- One of two blades on a toy quadcopter's rotor that turns anticlockwise, seen from above.
- Datum: axis of its hinge pin at mid-height; x outward to the tip, z up.
- Pin: 2.9 mm, 5.1 from the rotor axis, between hub plates 2.4 apart. The hub's middle block starts 2.9 inboard of the pin.
- The blade must swing freely on the pin, to fold and to give way when it hits something.
- Speed: 8,150 rpm in the hover, 10,000 at full throttle. Lift per blade: 0.08 N and 0.12 N.
- Low power in the hover matters most, so use the room there is: the craft's body begins 42 from the rotor axis.
- The top of the arm passes 5.9 below the datum.
- Hits walls and furniture; owners replace it.
- 800,000 a year.

A long blade moves more air at less power, so the tip lies 35 mm from the pin, 40.1 mm from the rotor axis and 2 mm short of the body.

Polypropylene bends when it hits something, where a stiffer plastic would chip, and at 800,000 a year the blade is moulded. The eye is 2.1 mm high with a 3.1 mm hole, loose on the pin and between the plates, so spin pulls the blade straight.

That pull is about 0.25 g × 24 mm × (1,047 rad/s)² = 6.6 N. The two sides of the eye have 2 × 1.05 × 2.1 = 4.4 mm², so they carry 1.5 MPa.

The blade is widest at 11 mm, 12 mm in plan, and its pitch falls from 23° there to 19° near the tip, where it moves fastest. The trailing edge stays above the arm. Outboard it is 0.85 mm thick measured along z, which is about 0.8 mm square to its faces, and thins at both edges. A small ring stands under the root.

The part in CadQuery (millimetres):

```python
"""Blade CCW."""

import math
import cadquery as cq

DRAFT = 0.7  # degrees
SIDES = (1, -1)
HUB_PIN_D = 2.9
BLADE_EYE_D = 5.2
BLADE_EYE_H = 2.1
BLADE_T = 0.85
BLADE_EDGES = [(3.4, 1, 1), (11, 0.6, 0.45), (35, 0.6, 0.45)]  # station, share of the thickness left at the leading and trailing edge
BLADE_RUNOUT = 0.1  # the share of the chord over which each edge thins
BLADE_RING = (5.6, 1, 0.6, 0.15)  # a ring under the root: station, outer and inner radius, half its height at the middle
BLADE = [(1, 2.2, -2.2, 0, 0, 0, 1.6), (3.4, 2.6, -2.6, 0.1, -0.2, 0, 1.5), (4.8, 4.0, -3.4, 0.5, -1.0, 0.3, 1.2), (6.2, 4.7, -4.3, 0.8, -1.8, 0.4, 1),
         (11, 4.9, -7.1, 1.0, -4.1, 0.6, 0.9), (13, 4.8, -7.0, 1.0, -4.0, 0.6, 0.85), (22, 4.5, -5.9, 1.0, -3.1, 0.5, BLADE_T), (33.8, 4.1, -4.5, 0.9, -2.0, 0.4, BLADE_T),
         (35, 3.6, -3.8, 0.8, -1.7, 0.3, BLADE_T)]
BLADE_STATIONS = (1, 2, 3, 4, 5, 6, 7.5, 9, 10.5, 12, 14, 17, 21, 25, 29, 32, 33.5, 34.3, 35)


def lean(height, degrees=DRAFT):
    return height * math.tan(math.radians(degrees))


def flow(rows, at):
    """The row at a station, on curves that pass through the given rows and never overshoot them."""
    k = min(max(sum(r[0] <= at for r in rows) - 1, 0), len(rows) - 2)
    h = rows[k + 1][0] - rows[k][0]
    t = (at - rows[k][0]) / h

    def slope(j, i):
        p, q = ((rows[n + 1][i] - rows[n][i]) / (rows[n + 1][0] - rows[n][0]) for n in (max(j - 1, 0), min(j, len(rows) - 2)))
        return 2 * p * q / (p + q) if p * q > 0 else 0

    return [at, *((1 + 2 * t) * (1 - t) ** 2 * rows[k][i] + t * (1 - t) ** 2 * h * slope(k, i) + t * t * (3 - 2 * t) * rows[k + 1][i] + t * t * (t - 1) * h * slope(k + 1, i)
                  for i in range(1, len(rows[0])))]


def blade_camber(x):
    """Leading edge, crest and trailing edge of the blade's middle line, and its thickness."""
    _, lead, trail, high, low, camber, thick = flow(BLADE, x)
    return [(lead, high), ((lead + trail) / 2, (high + low) / 2 + camber + 0.02), (trail, low)], thick


def blade_section(x):
    line, thick = blade_camber(x)
    _, lead, trail = flow(BLADE_EDGES, max(x, BLADE_EDGES[0][0]))
    middle = cq.Edge.makeSpline([cq.Vector(*p) for p in line])
    shares = {0: lead, BLADE_RUNOUT: 1, 0.3: 1, 0.5: 1, 0.7: 1, 1 - BLADE_RUNOUT: 1, 1: trail}
    top, under = ([middle.positionAt(t) + cq.Vector(0, s * share * thick / 2) for t, share in shares.items()] for s in SIDES)
    return (
        cq.Workplane("YZ", origin=(x, 0, 0))
        .spline(top)
        .lineTo(under[-1].x, under[-1].y)
        .spline(under[::-1])
        .close()
        .val()
    )


def make_blade_ccw():
    blade = (
        cq.Workplane(obj=cq.Solid.makeLoft([blade_section(x) for x in BLADE_STATIONS]))
        .union(cq.Workplane("XY").cylinder(BLADE_EYE_H, BLADE_EYE_D / 2))
        .cut(cq.Workplane("XY").cylinder(5, HUB_PIN_D / 2 + 0.1))
    )
    x, outer, inner, high = BLADE_RING
    (_, (y, z), _), thick = blade_camber(x)
    depth = thick / 2 + 2 * high
    ring = (
        cq.Workplane(obj=cq.Solid.makeCone(outer, outer - lean(depth), depth, cq.Vector(x, y, z), cq.Vector(0, 0, -1)))
        .faces("<Z")
        .workplane(centerOption="CenterOfMass")
        .hole(2 * inner)
    )
    return blade.union(ring)


result = make_blade_ccw()
```
